Three air cylinders sit on a disc above a turning turret and must stand still. Your part holds that disc up from the table, through the turret's middle. Measure up from the table top.

- Foot: four M5 screws from below on a 31 circle, the first at 45° from the right-hand side, round a 22 hole in the table.
- Top, at 326: the disc, with the same hole and screw circle.
- Between 196 and 269 a slip ring's sleeve, 40.05 bore, clamps on. It goes on from above.
- Nine 4 mm tubes and leads run from the top down through the table. A 6 mm and a 3 mm lead join them from the right-hand side at 160.
- A gear wheel with a 48 bore turns round it from 57 to 85.

Each cylinder pushes 157 N at 101 from the axis, at left, rear and right. The disc may not move by more than 0.1 mm. Yearly need: 30.

The left and right cylinders balance each other only when both push. At worst one of them pushes together with the rear one: 1.41 x 157 N x 101 mm = 22 N m along the whole post.

Heavy S235 tube, 42 outside and 22 inside, suits this. Stress is about 4 MPa, and the top leans by ML²/2EI = 0.04 mm. The outside stays as bought and passes the 48 wheel bore with 3 mm to spare. The 22 bore takes nine 4 mm lines in a ring, with the two side leads in the middle.

The ends are faced. Only the slip ring needs a true diameter, so the lathe cuts a 39.95 seat. It runs over the whole top 135 mm, because the sleeve has to slide down from the end.

Four M5 threads, 12 deep, sit near the middle of the wall at each end. One 12 mm hole at 160 lets the side leads in. Zinc plating protects the steel.

The model, in OpenSCAD:

```openscad
// Centre post.

$fn = 96;
eps = 0.01;

TABLE_Z = 700;
MAST_TUBE = 42;
MAST_D = 40;
MAST_SEAT = 135;
MAST_BORE = 22;
MAST_PCD = 31;
MAST_PORT_Z = 860;
DISC_Z = 1026;
M5_PITCH = 0.8;
M5_DRILL = 4.2;

MAST_H = DISC_Z - TABLE_Z;
MAST_PROFILE = [
    [MAST_BORE, 0],
    [MAST_TUBE, 0],
    [MAST_TUBE, MAST_H - MAST_SEAT],
    [MAST_D - 0.05, MAST_H - MAST_SEAT],
    [MAST_D - 0.05, MAST_H - 0.5],
    [MAST_D - 1, MAST_H],
    [MAST_BORE, MAST_H]
];

module ring(pcd, count, start = 0) {
    for (k = [0 : count - 1])
        rotate([0, 0, start + 360 * k / count])
            translate([pcd / 2, 0, 0])
                children();
}

// Goes down from the origin.
module hole(d, depth) {
    translate([0, 0, -depth])
        cylinder(d = d, h = depth + eps);
}

// Blind threads, drilled three pitches deeper.
module tapped_m5(depth) {
    hole(5, depth);
    hole(M5_DRILL, depth + 3 * M5_PITCH);
}

// Revolves (diameter, z) points about z.
module turned(profile) {
    rotate_extrude()
        polygon([for (p = profile) [p[0] / 2, p[1]]]);
}

module mast_screws() {
    ring(MAST_PCD, 4, 45)
        tapped_m5(12);
}

difference() {
    turned(MAST_PROFILE);

    translate([0, 0, MAST_H])
        mast_screws();
    mirror([0, 0, 1])
        mast_screws();

    translate([MAST_TUBE / 2, 0, MAST_PORT_Z - TABLE_Z])
        rotate([0, 90, 0])
            hole(12, MAST_TUBE / 2);
}
```
